This is the fixed half of a one-hand rivet gun: nose, head and handle in one. Take the datum on the nose axis, straight above the pivot, with x rearward and y up. A 5.95 mm pivot pin crosses at y = -10.8. It carries a lever 19 mm wide that swings 28° behind the handle. A 15.3 mm chuck with a 19.6 mm collar, cut flat above and below to 15.4 mm high, slides along the axis, and its face stops at x = -35.5. Lever and chuck enter from the back.

A nosepiece with an M7 × 0.75 thread, 8 mm long, screws in at x = -45, and three spares need storing. A 4 × 28 mm spring pin crosses at (-5.5, -28.5). The rivet pulls 4 kN; the pin pushes forward with 4.3 kN. The hand presses 400 N at y = -201, through a rubber sleeve 23 mm thick overall. Nothing may stand more than 12 mm above the axis. We need 50,000 a year, for outdoor use.

One piece has to hold a bore, four threads and a handle, and 50,000 a year pays for a die. So it is die-cast A380 aluminium, parted on the middle plane, with a slide forming the pocket from the back. All four threads run parallel and are tapped from the front.

The nose is 20 mm outside and 15.5 mm inside, which puts 4000 / 125 = 32 MPa on its wall. The head's side walls are about 4 mm, raised by bosses to 6 mm at the pivot. A sunk seat for the pin's head leaves 4.8 mm on one side, so the pin bears with 2150 / (6 × 4.8) = 75 MPa.

The handle is an I-section, 17 mm thick with a 4 mm web. Where the head slopes down to it, the pocket's end ties the two walls together, and a cored slot behind keeps the metal even. Three rows of 0.7 mm barbs hold the sleeve. The top ends 10.5 mm above the axis.

CAD program (CadQuery, mm):

```python
"""Body."""

from math import hypot
import cadquery as cq

PIVOT, PIVOT_D = (0, -10.8), 6
DRAFT = 1.5
HEAD_TOP = 10.5
HEAD_T, HANDLE_T, WEB_T = 28.5, 17, 4
HANDLE = [(-14.5, -34, 100), (1.8, -145, 100), (-1.7, -228, 2), (3.3, -228, 2), (11.6, -180, 150), (16.3, -103, 40), (15.4, -76, 80)]
BODY_OUTLINE = [(-20.4, HEAD_TOP, 2), (-20.4, -1.5, 3), (-17.8, -5.5, 3), *HANDLE, (23.3, -20, 130), (21.5, HEAD_TOP, 2)]
FLUTE, FLUTE_DRAFT = [(-5, -70), (5.2, -146, 2.3), (10.8, -146, 2.3), (13, -103, 40), (11.8, -70)], 13
TAIL_FLUTE, TAIL_DRAFT = [(5.6, -138), (1, -216, 1.2), (3.6, -216, 1.2), (8.3, -180, 100), (10.3, -138)], 4
RAMP_AT, RAMP_SLANT, RAMP_SLOPE, RAMP_R = (4, -77), 14.5, 41, 2
NOSE_TIP, NOSE_ROOT, NOSE_CONE, NOSE_D, NOSE_TIP_D = -45, -15, 10, 20, 14
BORE_D, BORE_PILOT, BORE_FLOOR = 15.5, 15.2, -35.5
POCKET = [(-14.2, 8), (-14.2, -5), (-4.2, -76), (-4.2, -95), (45, -95), (45, 9)]
POCKET_W, POCKET_END, END_DRAFT, END_WALL = 20.5, -78, 3, 4  # the pocket's end ties the head's walls together where they slope to the handle
NECK_CORE = [(17, -83.5, 11, 5.6), (-1, -83, 6, 3.2)]  # a cored slot behind that end keeps the walls even: (x, y, length, width) at mouth and floor
BOSS_D, BOSS_H = 13.5, 2
BOSS_Z = HEAD_T / 2 + BOSS_H
SPRING_PIN = (-5.5, -28.5)
SPRING_PIN_D = 4
SEAT_D, SEAT_PITCH, SEAT_STEP = 12.5, 16.3, 2.5
SEATS = [(-15.6 + k * SEAT_STEP, -38.2 - k * SEAT_PITCH) for k in range(3)]
SEAT_DEPTH, SEAT_INNER_D = 8, 8  # bosses inside the pocket lengthen the seats' threads
BARBS, BARB_H, BARB_L = (-188, -196, -204), 0.7, 6  # on both edges of the handle, to keep the sleeve on
THREAD_D = 7
THREAD_MOUTH = 7.6
PIN_SEAT_D = 7
PIN_SINK = 1.2


def outline(corners):
    """A face through the corners, rounded at those that have a radius."""
    face = cq.Face.makeFromWires(cq.Wire.makePolygon([cq.Vector(*c[:2]) for c in corners], close=True))
    for x, y, radius in (c for c in corners if len(c) > 2):
        corner = min(face.Vertices(), key=lambda v: hypot(v.X - x, v.Y - y))
        face = face.fillet2D(radius, [corner])
    return cq.Workplane(obj=face)


def ramp(inset=0):
    """The slope from the head's side down to the handle."""
    return cq.Plane(
        cq.Location((*RAMP_AT, HEAD_T / 2), (0, 0, 1), -RAMP_SLANT)
        * cq.Location((0, 0, 0), (1, 0, 0), 90 - RAMP_SLOPE)
        * cq.Location((0, 0, -inset))
    )


def above(plane):
    """The space on the upper side of a plane."""
    return cq.Workplane(plane).box(600, 600, 300, centered=(True, True, False))


def flute(corners, draft):
    """A hollow in the handle's side, down to its web."""
    return (
        outline(corners)
        .extrude((HANDLE_T - WEB_T) / 2, taper=draft)
        .edges(">Z")
        .fillet(0.6)
        .mirror("XY", (0, 0, HANDLE_T / 4))
    )


def barb(start, end, y, run, way=1):
    """A saw tooth on the edge from start to end, standing that way along x: steep at y, and running out over run."""
    x = start[0] + (end[0] - start[0]) * (y - start[1]) / (end[1] - start[1])
    tooth = [(-2, 0), (BARB_H, 0), (BARB_H, run / 8), (-1.2, run), (-2, run)]
    return outline([(x + way * out, y + along) for out, along in tooth[::-way]])


def body_form():
    """The outside of the casting."""
    slope = ramp()
    step = (
        flute(FLUTE, FLUTE_DRAFT)
        .union(flute(TAIL_FLUTE, TAIL_DRAFT))
        .union(cq.Workplane("XY", origin=(0, -160, HANDLE_T / 2 + 5)).box(80, 200, 10))
        .intersect(above(slope))
    )
    body = outline(BODY_OUTLINE).extrude(HEAD_T / 2, taper=DRAFT).edges(">Z").fillet(1.2).cut(step)
    body = (
        body.edges()
        .filter(lambda e: abs(e.Center().z - HANDLE_T / 2) < 0.01 and abs(slope.toLocalCoords(e.Center()).z) < 0.01)
        .fillet(RAMP_R)
    )
    boss = cq.Workplane("XY", origin=(*PIVOT, HEAD_T / 2)).circle(BOSS_D / 2).extrude(BOSS_H, taper=10)
    body = body.union(boss).edges(">Z").fillet(0.6)
    for y in BARBS:
        for edge, way in ((HANDLE[1:3], -1), (HANDLE[3:5], 1)):
            body = body.union(barb(*edge, y, -BARB_L, way).extrude(HANDLE_T / 2 + BARB_H, taper=DRAFT))
    body = body.mirror("XY", union=True)
    nose = (
        outline([(NOSE_ROOT, 0), (NOSE_ROOT, NOSE_D / 2), (NOSE_TIP + NOSE_CONE, NOSE_D / 2, 2), (NOSE_TIP, NOSE_TIP_D / 2, 1), (NOSE_TIP, 0)])
        .revolve(360, (0, 0, 0), (1, 0, 0))
        .rotate((0, 0, 0), (1, 0, 0), 60)
    )
    body = body.union(nose)
    for x, y in SEATS:
        body = body.union(cq.Workplane("YZ", origin=(x, y, 0)).circle(SEAT_D / 2).extrude(4))
    root = body.edges().filter(
        lambda e: all(abs(hypot(p.y, p.z) - NOSE_D / 2) < 0.01 and p.x > NOSE_TIP / 2 for p in e.positions([0, 0.5, 1]))
    )
    return root.fillet(0.6)


def body_pocket():
    # The room for lever and chuck, open to the back, with a boss behind each seat
    side = cq.Plane(cq.Location((0, 0, POCKET_W / 2), (0, 1, 0), -DRAFT))
    end = cq.Plane(
        cq.Location((RAMP_AT[0], POCKET_END, 0), (0, 0, 1), -END_DRAFT) * cq.Location((0, 0, 0), (1, 0, 0), 90)
    )
    pocket = (
        outline(POCKET)
        .extrude(HEAD_T)
        .cut(above(side))
        .cut(above(ramp(END_WALL)))
        .cut(above(end))
        .mirror("XY", union=True)
        .edges("not >X")
        .fillet(1)
    )
    for x, y in SEATS:
        pocket = pocket.cut(
            cq.Solid.makeCone(SEAT_INNER_D / 2, SEAT_D / 2, 4.5, cq.Vector(x + SEAT_DEPTH, y, 0), cq.Vector(-1, 0, 0))
        )
    pocket = pocket.faces("%CONE").edges("%ELLIPSE").fillet(0.8)
    slots = [cq.Workplane("YZ", origin=(x, y, 0)).slot2D(length, width, 90).val() for x, y, length, width in NECK_CORE]
    core = cq.Workplane(obj=cq.Solid.makeLoft(slots)).edges("<X").fillet(1)
    return pocket.union(core)


body = body_form().cut(body_pocket())
for d, x in ((BORE_PILOT, BORE_FLOOR), (BORE_D, BORE_FLOOR + 0.5)):  # drilled, then reamed
    body = body.cut(cq.Workplane("YZ", origin=(x, 0, 0)).circle(d / 2).extrude(-x))
for x, y in [(NOSE_TIP, 0), *SEATS]:
    body = body.copyWorkplane(cq.Workplane("ZY", origin=(x, y, 0))).cskHole(
        THREAD_D, THREAD_MOUTH, 90, BORE_FLOOR - NOSE_TIP + 1
    )
body = body.copyWorkplane(cq.Workplane("XY", origin=(*PIVOT, BOSS_Z))).cboreHole(PIVOT_D, PIN_SEAT_D, PIN_SINK)
body = body.copyWorkplane(cq.Workplane("XY", origin=(*SPRING_PIN, BOSS_Z))).hole(SPRING_PIN_D)

result = body
```
